- This piece divides the wet chamber of a potato peeler from the dry room below, and carries the spindle.
- It sits in a drum 473 mm across inside. The drum leans 6° toward the drain side.
- At the centre is a bearing unit: a 66 mm body that hangs through, and a 110 mm flange on top with an O-ring 98 mm inside and 3 mm thick. Four M6 screws from below, on an 86 mm circle at 45°, hold it.
- A 50 mm drain pipe stands 195 mm from the centre on the low side; a 10 mm rinse pipe stands 195 mm out on the high side.
- Loads: 300 N down from the batch, and a belt pull of 650 N sideways, 93 mm below the wet face.
- Constant water, peel and grit; daily rinsing.
- 300 a year.

The lean already gives 390 x sin 6° = 41 mm of fall between the two pipes, so the floor can be a flat plate and needs no dishing or forming tool.

The belt is the harder load. It tilts the bearing unit with 650 N x 0.091 m = 59 N m, taken to the plate's middle, and any tilt moves the spindle. I take 4 mm of 304 rather than the thin sheet that would hold the batch alone.

It is laser-cut in one go. The rim is 0.1 mm short of the drum all round, for a tight weld that also keeps the dry room dry. The centre hole is 66.4 mm. The 6.6 mm screw holes end 46.3 mm from the centre, inside the O-ring's 49 mm, so they stay dry and need no seals of their own. Drain and rinse holes are 0.2 mm over their pipes, ready for welding.

CAD program (CadQuery, mm):

```python
"""Chamber floor."""

import cadquery as cq

R = 238
SHEET = 1.5
CLEAR = {3: 3.4, 4: 4.5, 5: 5.5, 6: 6.6, 8: 9}  # holes for screws
FLOOR_T = 4
DRAIN_D = 50
DRAIN_X = -195
RINSE_D = 10
RINSE_X = 195
HOUSING_D = 66
FLANGE_PCD = 86

result = (
    cq.Workplane("XY")
    .circle(R - SHEET - 0.1)
    .circle(HOUSING_D / 2 + 0.2)
    .extrude(-FLOOR_T)
    .polarArray(FLANGE_PCD / 2, 45, 360, 4)
    .circle(CLEAR[6] / 2)
    .cutThruAll()
    .pushPoints([(DRAIN_X, 0)])
    .circle(DRAIN_D / 2 + 0.1)
    .cutThruAll()
    .pushPoints([(RINSE_X, 0)])
    .circle(RINSE_D / 2 + 0.1)
    .cutThruAll()
)
```
